Four pillars join the two 4 mm plates of a switch mechanism into a closed unit, holding their inner faces 53.9 mm apart and their bearings in line; 8,000 are needed a year. Each stands between reamed 8.1 mm holes, on a rectangle of 84 x 124 mm, and is fastened through each plate by an M5 x 12 screw on a 1 mm washer. A side pull of 300 N on the handle puts 300 x 137 / 65 = 632 N and a twist on the front plate, from which an upper pillar takes about 270 N across its front end, and a moving spring passes 12.3 mm from the axis of the lower ones.

The pillar has to set a distance and a position at once. Shoulders 53.9 mm apart set the distance, and 8 mm ends in the 8.1 mm holes set the position, so the screws only have to clamp. The ends are 3.5 mm long, 0.5 mm short of the plate's outer face, so that the washer presses on the plate.

The body is 12 mm bar, used at its own diameter, and clears the spring by 6 mm. Held at both ends, it bends most at the shoulders: 270 N x 27 mm / 164 mm³ = 44 MPa, with the M5 hole taken off.

Each screw reaches 12 - 1 - 0.5 = 10.5 mm into the pillar. The thread is 12.5 mm deep and the drilled hole 16 mm, so the screw cannot bottom before it clamps.

Turning, drilling and tapping are all the work there is, which is why the steel is a free-cutting grade. It is zinc plated.

CAD program (CadQuery, mm):

```python
"""Pillar. Its ends register the two plates, so that the mechanism is a closed unit."""

import cadquery as cq

GAP = 0.3
PIN_D = 8
PLATE_T = 4
LINK_T = 5
PILLAR_D = 12
PILLAR_END = 3.5
PILLAR_CHAMFER = 0.4
PILLAR_TAP = 12.5
PILLAR_DRILL = 16
BUSH_LIP = 1
TUBE_L = 36
WELL = 221.5
REAR_CAM = WELL + PLATE_T + BUSH_LIP + GAP
FRONT_CAM = REAR_CAM + LINK_T + TUBE_L
DRIVER = FRONT_CAM + LINK_T + GAP
FRONT_PLATE = DRIVER + LINK_T + GAP + BUSH_LIP
PILLAR_L = FRONT_PLATE - WELL - PLATE_T

pillar = (
    cq.Workplane("XY")
    .circle(PILLAR_D / 2)
    .extrude(PILLAR_L / 2)
    .faces(">Z")
    .workplane()
    .circle(PIN_D / 2)
    .extrude(PILLAR_END)
    .faces(">Z")
    .edges()
    .chamfer(PILLAR_CHAMFER)
    .faces(">Z")
    .workplane()
    .hole(5, PILLAR_TAP)  # M5
    .faces(">Z")
    .workplane()
    .hole(4.2, PILLAR_DRILL)
    .mirror("XY", union=True)
)

result = pillar
```
